- 3,000 a year are needed of a lid for the top opening of an oil-filled gear housing. It is taken off to inspect the teeth, and it carries the breather.
- Datum: the middle of the screw pattern, on the lid's sealing face.
- Housing: opening 184 x 70 mm, its middle 0.5 mm behind the datum. Eight M8 threads lie 34.5 and 103.5 mm to either side, 45 mm to front and rear. Their screws have 14.8 mm spring washers.
- A flat rubber gasket, 226 x 110 mm with a 184 x 70 mm window, lies between.
- Breather: M16 x 1.5, thread 11 mm long, collar 24 mm across. It opens at 0.2 bar.
- The housing's roof steps up 68 mm behind the datum.
- Oil is thrown at the underside; the top is hosed down.

The pressure is small: 0.02 N/mm2 x 184 x 70 mm = 258 N over eight screws. What matters is a flat face on the gasket, so the cover is sand-cast iron, milled where it seals.

The rim is 9.5 mm thick. Spot faces of 16 mm take it down to 8 mm under the screws and give the 14.8 mm washers a flat seat. The middle rises to 18 mm, with a bay left open round each screw.

Underneath, a hollow 7 mm deep leaves 11 mm of iron in the middle of the raised panel. Solid, this middle would be 18 mm thick beside the thinner rim and would freeze last. At the sealing face the hollow stays inside the gasket's window, so the whole gasket is backed.

A boss rises to 22 mm and gives the breather's 11 mm shank 15 mm of thread. The sides have 2 degrees of draft from the parting.

CAD program (CadQuery, mm):

```python
"""Cover."""

import cadquery as cq

THREADS = {5: (0.8, 5.5, 8), 6: (1, 6.6, 10), 8: (1.25, 9, 13), 12: (1.75, 13.5, 18), 16: (2, 17.5, 24)}
SAND_STOCK = 2.5
THROAT = (184, 70, 106.5)
COVER = (226, 110)
COVER_R = 6
COVER_T = 8
PANEL_H = 18
COVER_PITCH = (69, 90)
BREATHER_AT, BREATHER_BOSS, BREATHER_THREAD, SPOT_D, COVER_PARTING = (40, -2), (36, 22), (16, 1.5), 16, 7.5
COVER_HOLES = [((k - 1.5) * COVER_PITCH[0], side * COVER_PITCH[1] / 2) for side in (-1, 1) for k in range(4)]


def drafted(outline, height, draft, edge=0):
    """An outline raised with draft, its top edge rounded."""
    body = cq.Workplane("XY").placeSketch(outline).extrude(height, taper=draft)
    if edge:
        body = body.faces(">Z").edges().fillet(edge)
    return body


def rounded(length, width, radius):
    return cq.Sketch().rect(length, width).vertices().fillet(radius).reset()


def cover_casting():
    panel = (
        cq.Sketch()
        .rect(COVER[0] - 10, COVER[1] - 10)
        .push([(x, y * 1.25) for x, y in COVER_HOLES])  # a bay for each screw
        .rect(26, 46, mode="s")
        .reset()
        .vertices()
        .fillet(7)
        .reset()
    )
    lower = (
        drafted(rounded(*COVER, COVER_R), COVER_PARTING + SAND_STOCK, 2)
        .rotate((0, 0, 0), (1, 0, 0), 180)
        .translate((0, 0, COVER_PARTING))
    )
    flange_top = COVER_T + 1.5
    upper = drafted(rounded(*COVER, COVER_R), flange_top - COVER_PARTING, 2, 1.5).translate((0, 0, COVER_PARTING))
    raised = drafted(panel, PANEL_H - COVER_T, 10, 3).translate((0, 0, COVER_T))

    # the foot of the panel, inside the rounded rim of the flange
    x, y = COVER[0] / 2 - 4, COVER[1] / 2 - 4
    foot = cq.selectors.BoxSelector((-x, -y, flange_top - 0.5), (x, y, flange_top + 0.5), boundingbox=True)
    cover = lower.union(upper).union(raised).edges(foot).fillet(2)

    boss = cq.Solid.makeCone(
        BREATHER_BOSS[0] / 2 + 1,
        BREATHER_BOSS[0] / 2 - 1,
        BREATHER_BOSS[1] - PANEL_H + 3,
        cq.Vector(*BREATHER_AT, PANEL_H - 1),
    )
    # the foot of the breather boss
    x, y = BREATHER_AT
    r = BREATHER_BOSS[0] / 2 + 2
    foot = cq.selectors.BoxSelector(
        (x - r, y - r, PANEL_H - 0.5), (x + r, y + r, PANEL_H + 0.5), boundingbox=True
    )
    cover = cover.union(cq.Workplane(obj=boss)).edges(foot).fillet(2)

    cavity = drafted(rounded(THROAT[0], THROAT[1] - 18, 10), COVER_PARTING + SAND_STOCK - 0.5, 10, 4)
    return cover.cut(cavity.translate((0, 0, -SAND_STOCK)))


machined = cq.Workplane("XY").box(2 * COVER[0], 2 * COVER[1], BREATHER_BOSS[1], centered=(True, True, False))

result = (
    cover_casting()
    .intersect(machined)
    .copyWorkplane(cq.Workplane("XY", origin=(0, 0, COVER_T + 2)))
    .pushPoints(COVER_HOLES)
    .cboreHole(THREADS[8][1], SPOT_D, 2)
    .copyWorkplane(cq.Workplane("XY", origin=(0, 0, BREATHER_BOSS[1])))
    .pushPoints([BREATHER_AT])
    .hole(BREATHER_THREAD[0])
)
```
